This is the fixed axle on which a small outdoor camera head pans. Heights are from the underside of the steel deck that holds it.
- Deck: 2 mm thick, 6 mm hole, countersunk below to 7.8 mm. A motor lies flat against the underside, so nothing may stand proud there.
- Two ball bearings, 8 x 14 x 4 mm, with undersides at 2.8 and 10.7 mm. Their inner rings are 9.8 mm across at the edge and slide on by hand.
- Above the upper bearing: a wave washer 0.7 mm high at work, a 0.2 mm shim and a DIN 471 circlip for 8 mm shafts. Together they preload the bearings with 20 N.
- A cover's ceiling lies at 17.8 mm.
- Bending moment up to 1.32 N m, at three times the camera's weight.
- 30,000 a year.

Every feature is round about one axis, so the post is turned from mild steel bar in one chucking and zinc plated. The seat is 7.98 mm after plating, a sliding fit in the bearings.

A 9.6 mm collar rests on the deck and carries the lower bearing at 2.8 mm. It is smaller than the 9.8 mm inner ring, so it cannot rub on the shield.

The 6 mm tenon is spread into the countersink and ends 0.1 mm inside the deck's face, clear of the motor. It is also the weakest section: 1,320 N mm over 21 mm³ is 63 MPa, well under this steel's yield of 235.

The circlip's groove, 7.6 mm across and 0.9 wide, has its upper wall at 16.4 mm, the sum of bearing, washer, shim and clip. Another 1 mm of post above it backs the clip and still leaves 0.4 mm under the ceiling. A 0.3 mm chamfer leads the bearings on.

CAD program (OpenSCAD, mm):

```openscad
// Post. The fixed axle of the head, as riveted into the deck.

$fn = 96;

DECK_T = 2;
BEARING_W = 4;
LOWER_BEARING_Z = 2.8;
UPPER_BEARING_Z = 10.7;
POST_D = 7.98;
POST_TOP = 17.4;
COLLAR_D = 9.6;
// riveted into a countersink, below the deck's face
TENON_D = 6;
RIVET_D = 7.8;
RIVET_SUNK = 0.1;
WAVE_H = 0.7;
SHIM_T = 0.2;
GROOVE_D = 7.6;
GROOVE_W = 0.9;
CIRCLIP_T = 0.8;
WAVE_Z = UPPER_BEARING_Z + BEARING_W;
CIRCLIP_Z = WAVE_Z + WAVE_H + SHIM_T;
GROOVE_TOP = CIRCLIP_Z + CIRCLIP_T;
SEAT_LEAD = 0.3;

seat = POST_D / 2;
groove = GROOVE_D / 2;
groove_z = GROOVE_TOP - GROOVE_W;

// From the collar's underside up to the axis, as (radius, z).
post_profile = [
    [COLLAR_D / 2, DECK_T],
    [COLLAR_D / 2, LOWER_BEARING_Z],
    [seat, LOWER_BEARING_Z],
    [seat, groove_z],
    [groove, groove_z],
    [groove, GROOVE_TOP],
    [seat, GROOVE_TOP],
    [seat, POST_TOP - SEAT_LEAD],
    [seat - SEAT_LEAD, POST_TOP],
    [0, POST_TOP]
];

tenon = TENON_D / 2;
sink = (RIVET_D - TENON_D) / 2;

rotate_extrude()
    polygon(concat(
        [
            [0, RIVET_SUNK],
            [RIVET_D / 2 - RIVET_SUNK, RIVET_SUNK],
            [tenon, sink],
            [tenon, DECK_T]
        ],
        post_profile
    ));
```
